Three of these bearings carry a two-part brush roller under a pool robot: one between the halves and one at each outer end. The same part serves all three places.

Dimensions in millimetres from the roller's axis:
- journals of plastic, 18 across and tapering to 17.8, enter by up to 5.8, from both sides in the middle bearing and from the inner side in the outer two, where a shaft of 14 passes freely through the outer side; the shoulders at the middle bearing stand 12.5 apart;
- above, two round chassis bosses, 8.1 across, end at a height of 45, 18 before and behind the axis, and take 3.5 screws from below;
- the pool's floor lies 37 below.

If the 9.6 kg robot is set down on its roller, the middle bearing takes half: 47 N upward. Speed is 90 rpm. Pool water is the only lubricant. 60,000 a year.

With 12.5 between the shoulders, the bearing is 12 wide and leaves 0.25 on each side. Its bore is about 18.4, and narrows a little from both faces to the middle, as the mould needs and as the tapered journals suit. The play of about half a millimetre lets sand wash through.

The pressure is low: 47 N on 18 x 11.6 is 0.23 MPa. Acetal runs well at that with water alone.

The journal's eye has an outside of 24.6 and stays well clear of the floor. Two upright ribs and a 2.8 web join it to a flange 48 long, which is stiff in both directions without thick sections. The flange has shallow counterbores that fit over the chassis bosses, so these place the bearing and the screws only clamp it. The mould opens along the roller's axis, and slides form the screw holes.

CAD program (build123d, mm):

```python
"""Roller hanger. About the roller's axis, y up."""

import math
from build123d import *

DRAFT = 0.6  # least draft of the mouldings; the small radii at the roots of their ribs are left out
MEDIUM = 3.5
CLEAR = 1.12
PLAY = 0.3
ROLLER_Z = 37
JOURNAL_D = 18
HANGER_WIDE = 12
HANGER_Z = 82
HANGER_SPAN = 36
HANGER_FLANGE = 2.8
HANGER_PILOT = 1


def lean(height, draft=DRAFT):
    return abs(height) * math.tan(math.radians(draft))


def post(x, y, d, z0, z1, draft=DRAFT):
    """A round boss or hole, d across at z0, that narrows toward z1."""
    plane = Plane((x, y, z0), x_dir=(1, 0, 0), z_dir=(0, 0, z1 - z0))
    return Solid.make_cone(d / 2, d / 2 - lean(z1 - z0, draft), abs(z1 - z0), plane) if draft else Solid.make_cylinder(d / 2, abs(z1 - z0), plane)


def pad(x0, x1, y0, y1, z0, z1, r=0, draft=DRAFT):
    """A block, rib or pocket with that outline at z0, and corners of radius r, that narrows toward z1."""
    with BuildPart() as block:
        with BuildSketch():
            with Locations(((x0 + x1) / 2, (y0 + y1) / 2)):
                RectangleRounded(abs(x1 - x0), abs(y1 - y0), r) if r else Rectangle(abs(x1 - x0), abs(y1 - y0))
        extrude(amount=abs(z1 - z0), taper=draft)
    return Pos(0, 0, z0) * (block.part if z1 > z0 else block.part.mirror(Plane.XY))


def both(*shapes):
    """Features of the right side, with those of the left."""
    return [*shapes, *(shape.mirror(Plane.YZ) for shape in shapes)]


def hanger_holes():
    """Each screw's hole, and the counterbore that pilots on the chassis's boss."""
    top = HANGER_Z - ROLLER_Z
    hole = post(0, 0, CLEAR * MEDIUM, -HANGER_FLANGE - 1, 0, 0).fuse(post(0, 0, 8.25, 0, HANGER_PILOT, 0), post(0, 0, 9.05, HANGER_PILOT, HANGER_PILOT - 0.5, 45))
    return [Pos(side * HANGER_SPAN / 2, top, 0) * Rot(-90, 0, 0) * hole for side in (-1, 1)]


top, half, bore = HANGER_Z - ROLLER_Z, HANGER_WIDE / 2, JOURNAL_D + PLAY + 0.15
with BuildPart() as hanger:
    for end in (-half, half):
        add(post(0, 0, JOURNAL_D + 6.6, 0, end))
        add(pad(-HANGER_SPAN / 2 - 6, HANGER_SPAN / 2 + 6, top - HANGER_FLANGE, top + HANGER_PILOT, 0, end))
        add(both(pad(6, 9, 7.5, top - 1, 0, end)))
    add(pad(-7, 7, 9, top - 1, -1.4, 1.4, 0, 0))
    for end in (-half, half):
        add([post(0, 0, bore, end, 0), post(0, 0, bore + 1, end, 0.9 * end, 45)], mode=Mode.SUBTRACT)
    add(hanger_holes(), mode=Mode.SUBTRACT)

result = hanger.part
```
